A quadcopter's camera needs a guard on its left side, 300 a year, with an opposite-hand one facing it. Positions are y (forward negative) from the frame's centre, and height above the underside of the bottom plate. The bottom plate fills heights 0 to 2.5 and has a 6.6 mm slot centred at y = -51 and a notch open forward from -59.5. The top plate fills 30.5 to 33, with the same slot at -38.1 and a notch from -47.5. Slots and notches are 2.8 mm wide. Cross standoffs, 4.5 mm in diameter with M3 threads, meet the inner face at (-55.2, 32) and (-74.5, 13.4) and clamp the guard inward. Camera inserts of 9.5 mm sit at (-61.3, 18.8). The inner face is 9.65 mm from the centreline; a propeller of 64.8 mm radius turns about a point 78.1 mm out at y = -78.1, between heights 28 and 34.

Thickness is settled by the slots and the propeller: 2.5 mm sheet enters a 2.8 mm slot and, with the face sloping back, leaves 1.8 mm to the blade. I rout it from T700 carbon-epoxy sheet, 3K twill, in one set-up, outer face up.

Shoulders stand between the two plates, 28 mm apart. A 6.4 mm tab enters each slot, and the front edge runs on through both notches. Holes of 1.5 mm at the tab roots clear the cutter's radius, so the shoulders seat fully.

The front is a convex arc from a 4 mm nose up to a crest at 36.5 mm, which leaves 1.65 mm of sheet above the upper screw's 5.7 mm head. Below the nose the edge rakes back at 45 degrees. The lower screw is countersunk for a 5 mm head. The outer edge has a 0.3 mm chamfer; the inner edge stays square, so a camera cable needs tape there.

The part in build123d (millimetres):

```python
"""Left cage plate. Lies flat, its outer face up."""

from math import radians, tan
from build123d import *

PLATE_T = 2.5
ARM_T = 5.5
CAGE_T = 2.5
STANDOFF_L = 20
LEAD_IN = 0.3
M3_CLEAR = 3.2
BUTTON_H = 1.65
WASHER_T = 0.8
FLUSH_HEAD_D = 5  # small 90 degree head, at the nose
SUNK = 0.1  # countersunk heads lie this far under the face
BOTTOM_Z = BUTTON_H + WASHER_T
ARM_Z = BOTTOM_Z + PLATE_T
MIDDLE_Z = ARM_Z + ARM_T
BAY_Z = MIDDLE_Z + PLATE_T
TOP_Z = BAY_Z + STANDOFF_L
DECK_Z = TOP_Z + PLATE_T
CAGE_H = DECK_Z - BOTTOM_Z
TAB_L = 6.4
TOP_TAB_Y, TOP_NOTCH_Y = -38.1, -47.6
BOTTOM_TAB_Y, BOTTOM_NOTCH_Y = -51, -59.6
TAB_R = 0.5
RELIEF_R = 0.75
UPPER_BAR = (-55.2, 32)
LOWER_BAR = (-74.5, 13.4)
CAMERA, CAMERA_D = (-61.3, 18.8), 9.5  # for the owner's camera inserts
CAGE_CHIN_Y, CAGE_CHIN_R, CAGE_RAKE = -67, 3, 45
NOSE_Y, NOSE_R = -79.8, 4
FACE_ARC = 50
CREST_H, CREST_FRONT, CREST_BACK, CREST_R = 36.5, -58, -54, 3
HEEL_Y = -44.6
BACK_ARC = 34
BACK_Y = -32
FLUSH_SINK_D = FLUSH_HEAD_D + 2 * SUNK


def round_corners(sketch, corners):
    """Fillets the corner of the sketch being built that lies nearest to each x, y, radius."""
    for x, y, r in corners:
        if r:
            fillet(sketch.vertices().sort_by_distance((x, y, 0))[0], r)


def cage_outline():
    """A cage plate seen from the craft's left: the sketch's x is the frame's y, and its y the height."""
    low, high = PLATE_T, CAGE_H - PLATE_T
    nose = (NOSE_Y, (CAGE_CHIN_Y - NOSE_Y) * tan(radians(CAGE_RAKE)))
    crest = (CREST_FRONT, CREST_H)
    b0, b1 = BOTTOM_TAB_Y - TAB_L / 2, BOTTOM_TAB_Y + TAB_L / 2
    t0, t1 = TOP_TAB_Y - TAB_L / 2, TOP_TAB_Y + TAB_L / 2
    with BuildSketch() as outline:
        with BuildLine():
            Polyline(nose, (CAGE_CHIN_Y, 0), (BOTTOM_NOTCH_Y, 0), (BOTTOM_NOTCH_Y, low), (b0, low), (b0, 0), (b1, 0), (b1, low), (HEEL_Y, low))
            RadiusArc((HEEL_Y, low), (BACK_Y, high - low), BACK_ARC)
            Polyline((BACK_Y, high - low), (BACK_Y, high), (t1, high), (t1, CAGE_H), (t0, CAGE_H), (t0, high), (TOP_NOTCH_Y, high), (TOP_NOTCH_Y, CAGE_H - TAB_R), (CREST_BACK, CREST_H), crest)
            RadiusArc(crest, nose, -FACE_ARC)
        make_face()
        round_corners(outline, [(*nose, NOSE_R), (CAGE_CHIN_Y, 0, CAGE_CHIN_R), (*crest, CREST_R), (CREST_BACK, CREST_H, CREST_R)])
        round_corners(outline, [(y, 0, TAB_R) for y in (BOTTOM_NOTCH_Y, b0, b1)] + [(y, CAGE_H, TAB_R) for y in (t0, t1)])
    return outline.sketch


def cage_reliefs():
    """Middles of the reliefs at the roots of a cage plate's tabs, which let its shoulders seat."""
    reach = TAB_L / 2 + RELIEF_R
    low = [(y, PLATE_T) for y in (BOTTOM_NOTCH_Y + RELIEF_R, BOTTOM_TAB_Y - reach, BOTTOM_TAB_Y + reach)]
    high = [(y, CAGE_H - PLATE_T) for y in (TOP_NOTCH_Y + RELIEF_R, TOP_TAB_Y - reach, TOP_TAB_Y + reach)]
    return low + high


with BuildPart() as plate:
    extrude(cage_outline(), CAGE_T, dir=(0, 0, 1))
    chamfer(plate.faces().sort_by(Axis.Z)[-1].edges(), LEAD_IN)
    with Locations((0, 0, CAGE_T)):
        with Locations(cage_reliefs()):
            Hole(RELIEF_R)
        with Locations(CAMERA):
            Hole(CAMERA_D / 2)
        with Locations(UPPER_BAR):
            Hole(M3_CLEAR / 2)
        with Locations(LOWER_BAR):
            CounterSinkHole(M3_CLEAR / 2, FLUSH_SINK_D / 2, counter_sink_angle=90)

result = plate.part
```
